Four 4.8 mm tapping screws go from inside a vehicle's hull through its 3.6 mm ASA tail wall into a hinge block outside, and this part keeps their heads from working into the plastic. From the middle of the screw row, the screws sit at 81 and 103 mm each side. The wall is flat for 120 mm each side; it ends 21 mm above the row, and curves into the floor 57 mm below it. The hinges pull up to 120 N on each screw, and the block pries against the wall as far as 42 mm below the row. The wall sees –40 °C and years of steady load. The yearly need is ten.

ASA creeps under small, steady pressure points. A 4.8 mm screw head bears on only about 41 mm², so 120 N gives 2.9 MPa directly on the wall. A plate behind all four heads spreads the same pull, though mostly close round each screw. Counting only a 45° spread through 4 mm of plate, each head presses on a circle of 17 mm, which is about 206 mm² less the hole, and the wall sees 0.6 MPa.

I laser-cut it from 4 mm aluminium 5052-H32, flat, with 6 mm corners. It is 232 mm long, which leaves 13 mm beyond the outer screws and stays on the flat of the wall.

The height is 56 mm, but the screw row lies 16 mm above the middle. The plate so reaches 44 mm below the screws, just past the place where the hinge block pries, and only 12 mm above them, where the wall soon ends.

The holes are 5.5 mm, clear of the screws' threads, so tightening draws plate, wall and block together. The face is plain, and can be bonded to the wall before the screws go in.

The model, in build123d:

```python
"""Cap doubler: the plate behind the hinge block's screws.

The origin is the middle of the plate, 16 mm below the middle of the screw row; y points up.
"""

from build123d import *

CAP_DOUBLER = (232, 56)
CAP_DOUBLER_UP = 16
STRAP_Y = 92
STRAP_HOLES = 11
DOUBLER_T = 4
CLEAR = {2.5: 2.9, 3: 3.4, 4: 4.5, 5: 5.5, 6: 6.6, 8: 9, 10: 11, 12: 13.5}  # ISO 273 medium
CAP_SCREWS = [(y + k * STRAP_HOLES, 0) for y in (-STRAP_Y, STRAP_Y) for k in (-1, 1)]


def screw_plate(length, width, thickness, holes):
    with BuildPart(mode=Mode.PRIVATE) as plate:
        with BuildSketch():
            RectangleRounded(length, width, 6)
            with Locations(*holes):
                Circle(CLEAR[5] / 2, mode=Mode.SUBTRACT)
        extrude(amount=thickness)
    return plate.part


result = screw_plate(*CAP_DOUBLER, DOUBLER_T, [(x, CAP_DOUBLER_UP) for x, _ in CAP_SCREWS])
```
